- Keeps a 1 g mirror holder's toe on a wavy cam while the toy around it is rocked.
- Moment wanted about the holder's pivot: 0.5 to 1.5 N mm over a swing of 22.5°.
- Datum: the pivot axis and the holder's middle plane.
- It sits on a round hub, 4.25 across, between 3 and 7.2 mm from the middle plane.
- Moving end: the top of a peg, 7 mm in front of the pivot and 2.65 below it; the peg ends 6.7 from the middle plane.
- Fixed end: a notch 1.1 wide, its floor 5.8 mm behind the pivot and 2.65 below, 7.05 from the middle plane.
- 30,000 a year, three strokes every 2 s.

A torsion spring round the hub works directly about the pivot and takes no other room. It is formed from 0.3 mm spring wire.

Five turns at 2.5 mm mean radius give E d⁴ / (64 D n) = 206,000 x 0.0081 / (64 x 5 x 5) = 1.04 N mm per radian. The coil is wound 45° short, and fitting winds it up. That gives 0.8 N mm in mid-swing and 0.6 to 1.0 at the ends, inside the range asked for. It is drawn as fitted.

The bore is 4.7 mm, so the coil stays free on the hub as it tightens. A pitch of 0.4 mm keeps the turns 0.1 mm apart, so they don't rub.

Both legs leave the underside of the coil and are straight: 7 mm back to the notch and 9 mm forward over the peg. Each reaches more than 1 mm beyond the middle of its seat.

The model, in build123d:

```python
"""Follower spring."""

from math import cos, radians, sin
from build123d import *

TILT_MIN = 50
TILT_MAX = 95
TILT_MID = (TILT_MAX + TILT_MIN) / 2
COIL_R = 2.5
COIL_WIRE = 0.3
COIL_PITCH = 0.4
COIL_TURNS = 5
REAR_LEG = 7
FRONT_LEG = 9
DOT_TILT = 78
DOT_ROCK = (DOT_TILT - TILT_MID) / 2


def polar(radius, angle):
    return radius * cos(radians(angle)), radius * sin(radians(angle))


COIL_ANGLE = 360 * COIL_TURNS + DOT_ROCK


def spring_path():
    """Rear leg, coil about z and front leg of the follower spring.

    z is the pivot axis and points to the holder's middle plane, 6.7 mm from the origin; x points down and y forward.
    The front leg is drawn 2.75 degrees above mid-swing.
    """
    with BuildLine() as path:
        coil = Helix(COIL_PITCH, COIL_PITCH * COIL_ANGLE / 360, COIL_R)
        Line(coil @ 0 - (0, REAR_LEG), coil @ 0)
        Line(coil @ 1, coil @ 1 + polar(FRONT_LEG, COIL_ANGLE + 90))
    return path.wire()


path = spring_path()
with BuildPart() as spring:
    with BuildSketch(Plane(path @ 0, z_dir=path % 0)):
        Circle(COIL_WIRE / 2)
    sweep(path=path)

result = spring.part
```
